Four of these a year join a robot's wheels, gearboxes and upright motors to its frame, each lying on two 25 mm square rails that meet under a 25 mm post, with M6 bolts on the rails' centre lines 60 and 195 mm from the corner. The wheel (150 mm across, 40 wide, axle 25 mm below the rails' tops, up to 300 N) stands through it at 45 degrees, centred 97 mm from both outer faces. Inward from there along the axle come two 8 mm gearbox plates centred at 28 and 64 mm, each with 4 x 12 mm dowels, sunk 7 mm, at -11 and +45 mm across and M4 screws at -22 and +56; between them a 57.5 mm gear on the axle, its teeth from 35 to 45 mm; and at 100 mm a 64 mm motor with a 19 mm pilot and M5 screws 50.8 mm apart across, whose bevel pinion meshes in the gearbox.

One plate carries both motor and gearbox, so the bevel mesh doesn't depend on the frame. I cut it by laser from 6 mm 6061-T6, then bore the 19.04 mm motor seat and ream the four dowel holes in one set-up. The dowels stand 5 mm into it.

At the rails' tops the wheel is still 141 mm long, so it gets a slot of 43 x 152 mm. The axle gear rises 3.75 mm above the rails' tops, into the plate's thickness, and is 28 mm wide there; a window of 25 x 32 mm clears it.

The outline is a 208 mm square set 2 mm in from the frame's faces. A notch at the outer corner clears the post by 7 mm. The inner corner's 42 mm radius runs round the motor and leaves a 10 mm rim.

The part in build123d (millimetres):

```python
"""Corner plate. The origin is the wheel's middle, at the height of the rails' tops: x runs outward along the axle, y to the left as one looks that way, z up."""

import math
from build123d import *

CLEAR = {3: 3.4, 4: 4.5, 5: 5.5, 6: 6.6, 8: 9}  # clearance holes for metric screws
EDGE = 0.5  # lead-in of shafts and bores
SEAT = 0.01  # what a dowel ground to m6 measures over its nominal size
SLIP = 0.02  # clearance of a dowel in its hole; the motor's pilot gets twice this
TUBE = 25
WHEEL_IN = 97
CORNER_T, CORNER_L, CORNER_INSET, CORNER_NOTCH, CORNER_R = 6, 210, 2, 32, 42
CORNER_BOLTS, WHEEL_SLOT = (60, 195), (43, 152)
MOTOR_DEPTH = 100
MOTOR_PILOT = 19
MOTOR_HOLES = 50.8
CHEEK_T = 8
CHEEK_A, CHEEK_B = 24, 60  # depths, inward from the wheel's middle, at which the gearbox plates begin
CHEEK_SCREWS = (-22, 56)
CHEEK_DOWELS = (-11, 45)
CHEEK_DOWEL = (4, 12)
GEAR_WINDOW = 32  # in the corner plate; the axle gear stands up into it
FLANGE = 1.5  # thickness of a bearing's flange
ROOM_A, ROOM_B = CHEEK_A + CHEEK_T + FLANGE, CHEEK_B - FLANGE  # the bearings' inner faces
UP, DOWN = (Align.CENTER, Align.CENTER, Align.MIN), (Align.CENTER, Align.CENTER, Align.MAX)
Z = Vector(0, 0, 1)


def cos(degrees):
    return math.cos(math.radians(degrees))


def tan(degrees):
    return math.tan(math.radians(degrees))


def hole(at, along, d, depth, **more):
    return dict(at=tuple(at), along=tuple(along), d=d, depth=depth, **more)


def reamed(at, along, d, depth):
    """A through hole with a lead-in."""
    return hole(at, along, round(d - 0.3, 1), depth + 2, ream=d, countersink=d + 2 * EDGE)


def cut_holes(holes):
    """Drills, reams and taps the part being built."""
    for h in holes:
        r = h.get("ream", h["d"]) / 2
        with Locations(Plane(h["at"], z_dir=h["along"])):
            Cylinder(r, h["depth"], align=UP, mode=Mode.SUBTRACT)
            if "tap" in h:
                Cylinder(h["tap"] / 2, h["tap_depth"], align=UP, mode=Mode.SUBTRACT)
                with Locations((0, 0, h["depth"])):
                    Cone(r, 0, r / tan(59), align=UP, mode=Mode.SUBTRACT)
            if "tip" in h:
                Cylinder(h["d"] / 2, h["tip"], align=UP, mode=Mode.SUBTRACT)
                with Locations((0, 0, h["tip"])):
                    Cone(h["d"] / 2, 0, h["d"] / 2 / tan(59), align=UP, mode=Mode.SUBTRACT)
            if "countersink" in h:
                Cone(h["countersink"] / 2, r, h["countersink"] / 2 - r, align=UP, mode=Mode.SUBTRACT)


def from_corner(a, b):
    """A spot a and b in from the frame's outer faces, in a drive unit's frame: x outward along the axle."""
    return (2 * WHEEL_IN - a - b) * cos(45), (a - b) * cos(45)


CORNER_BOLT_SPOTS = [from_corner(*pair) for d in CORNER_BOLTS for pair in ((d, TUBE / 2), (TUBE / 2, d))]
CHEEK_MIDDLES = [-depth - CHEEK_T / 2 for depth in (CHEEK_A, CHEEK_B)]
CHEEK_SCREW_SPOTS = [(x, y) for x in CHEEK_MIDDLES for y in CHEEK_SCREWS]
CORNER_SEATS, CORNER_DOWELS = [(-MOTOR_DEPTH, 0, MOTOR_PILOT + 2 * SLIP)], [(x, y, CHEEK_DOWEL[0] + SEAT + SLIP) for x in CHEEK_MIDDLES for y in CHEEK_DOWELS]
MOTOR_SCREW_SPOTS = [(-MOTOR_DEPTH, s * MOTOR_HOLES / 2) for s in (-1, 1)]


def corner_plate_outline():
    low, notch, high = CORNER_INSET, CORNER_NOTCH, CORNER_L
    with BuildSketch() as outline:
        Polygon(*[from_corner(*p) for p in ((high, high), (low, high), (low, notch), (notch, notch), (notch, low), (high, low))], align=None)
        fillet(outline.vertices().sort_by(Axis.X)[1:], 3)
        fillet(outline.vertices().sort_by(Axis.X)[0], CORNER_R)
        RectangleRounded(*WHEEL_SLOT, 8, mode=Mode.SUBTRACT)
        with Locations((-(ROOM_A + ROOM_B) / 2, 0)):
            RectangleRounded(ROOM_B - ROOM_A, GEAR_WINDOW, 4, mode=Mode.SUBTRACT)
        for spots, size in ((CORNER_BOLT_SPOTS, 6), (CHEEK_SCREW_SPOTS, 4), (MOTOR_SCREW_SPOTS, 5)):
            with Locations(*spots):
                Circle(CLEAR[size] / 2, mode=Mode.SUBTRACT)
    return outline.sketch


def cut_seats(seats, thick):
    """Bored seats (x, y, diameter) through a plate, with a lead-in on both faces."""
    for x, y, d in seats:
        with Locations((x, y, 0)):
            Cylinder(d / 2, thick, align=UP, mode=Mode.SUBTRACT)
            Cone(d / 2 + EDGE, d / 2, EDGE, align=UP, mode=Mode.SUBTRACT)
        with Locations((x, y, thick)):
            Cone(d / 2, d / 2 + EDGE, EDGE, align=DOWN, mode=Mode.SUBTRACT)


with BuildPart() as plate:
    extrude(corner_plate_outline(), CORNER_T, dir=Z)
    cut_seats(CORNER_SEATS, CORNER_T)
    cut_holes([reamed((x, y, 0), Z, d, CORNER_T) for x, y, d in CORNER_DOWELS])

result = plate.part
```
